- Fixes the moving end of a drag chain to the head of a laser plotter.
- Datum: top of the head plate, y rearward from the middle of its guide rail.
- Head plate: M3 threads at x ±7, y 24. Its rear edge is at y 35. A belt clamp occupies the top up to y 16.
- Chain: 28 wide, middle at y 51. Its end link is held by M3 screws at x ±5, entering from above.
- The chain's lower run has its middle 26.5 below the datum. It may not bend tighter than radius 25; the link's middle is 8.5 above its base.
- Pull from chain, leads and air hose: about 5 N along x, reversing at every stroke.
- 300 a year.

The loop sets the height. Two runs with a bend of radius 25 need at least 50 between their middles. I put the link's base 24 above the plate. Its middle is then at 32.5, which is 59 above the lower run and leaves some ease.

The shape is a Z in one strip 28 wide, as wide as the chain. The foot starts at y 18, 2 behind the belt clamp, and takes two 3.4 holes. The strip rises flush with the plate's rear edge at y 35, then turns back to y 65 and so lies under the link's full width.

The 5 N acts along the strip's width, 17 behind the middle of the upright. That twists the 28 x 2 section with 85 N mm, about 2 MPa, so 2 mm DC01 won't tire. The top has two 4.2 holes for pressed-in M3 nuts, because 2 mm holds only four turns of thread and fingers can't reach a loose nut easily. It is laser-cut, folded twice, tumbled and zinc plated.

CAD program (CadQuery, mm):

```python
"""Chain bracket."""

import cadquery as cq

PLATE = 2
CLEAR = {3: 3.4, 4: 4.5, 5: 5.5, 6: 6.6, 8: 9, 12: 13.5}  # ISO 273 clearance holes
CLINCH = {3: (4.2, 6.3, 1.5), 4: (5.4, 7.9, 2), 5: (6.4, 8.7, 2), 6: (8.7, 11, 4)}  # self-clinching nuts: hole, body, height
CHAIN_W = 28
CHAIN_PITCH = 20
X_CHAIN_BACK = 51
CHAIN_RISE = 24
HEAD_PLATE_BACK = 35
BRACKET_SCREWS = [(-7, 24), (7, 24)]

BRACKET_NUTS = [(-CHAIN_PITCH / 4, X_CHAIN_BACK), (CHAIN_PITCH / 4, X_CHAIN_BACK)]

top = CHAIN_RISE - PLATE
front = HEAD_PLATE_BACK - PLATE
end = X_CHAIN_BACK + CHAIN_W / 2
near = cq.selectors.NearestToPointSelector

bracket = (
    cq.Workplane("YZ")
    .polyline([
        (18, 0), (HEAD_PLATE_BACK, 0), (HEAD_PLATE_BACK, top), (end, top),
        (end, CHAIN_RISE), (front, CHAIN_RISE), (front, PLATE), (18, PLATE),
    ])
    .close()
    .extrude(14, both=True)
    # rolled corners: inside, then outside
    .edges(near((0, front, PLATE)) + near((0, HEAD_PLATE_BACK, top)))
    .fillet(PLATE)
    .edges(near((0, HEAD_PLATE_BACK, 0)) + near((0, front, CHAIN_RISE)))
    .fillet(2 * PLATE)
)

bracket = (
    bracket.copyWorkplane(cq.Workplane("XY", origin=(0, 0, CHAIN_RISE)))
    .pushPoints(BRACKET_SCREWS)
    .hole(CLEAR[3])
    .pushPoints(BRACKET_NUTS)
    .hole(CLINCH[3][0])
)

result = bracket
```
